A motor's speed controller, an 84 by 80 mm circuit board running at 52 V, is cooled by the flat aluminium foot it is screwed to. The foot is 52 by 47 mm, with a 19 mm hole in its middle. Two M3 screws, 19.5 mm to each side of the middle along the 47 mm side, pull the board against it. Something must carry the heat across that joint while keeping the board's copper off the metal. It sits in a closed housing that shakes with the rotor, and 120,000 are needed a year.

Two things are asked of one thin layer: pass heat and block 52 V. Grease would do only the first. Filled silicone sheet does both, and it is soft enough to follow solder and small unevenness under only two screws.

Thinner is cooler, but the layer still has to yield. I take 0.5 mm. Even with a modest filler of 1 W/(m K), the 2,140 mm² of foot left round its holes gives 0.0005 / 0.00214 = 0.23 K/W, so 10 W costs about 2 K.

The pad is 56 by 49 mm. It overhangs the foot by 2 mm at two edges and 1 mm at the others, so copper on the board can't touch the metal's rim, even if the pad is laid a little askew. Two 3.4 mm holes pass the screws and locate it. The corners are rounded by 2 mm, and the outline is cut straight from the sheet.

The model, in CadQuery:

```python
"""Thermal pad."""

import cadquery as cq

CLEAR = {3: 3.4, 4: 4.5, 5: 5.5, 6: 6.4, 2.9: 3.3, 3.5: 3.9, 4.2: 4.7}  # clearance holes
SEAT_L = 52
SEAT_HALF = 23.5
PAD_T = 0.5
ESC_HOLES = [(0, -19.5), (0, 19.5)]
THERMAL_PAD = (SEAT_L + 4, 2 * SEAT_HALF + 2, 2)

width, height, radius = THERMAL_PAD

pad = (
    cq.Workplane("XY")
    .box(width, height, PAD_T, centered=(True, True, False))
    .edges("|Z")
    .fillet(radius)
    .faces(">Z")
    .workplane(origin=(0, 0, PAD_T))
    .pushPoints(ESC_HOLES)
    .hole(CLEAR[3])
)

result = pad
```
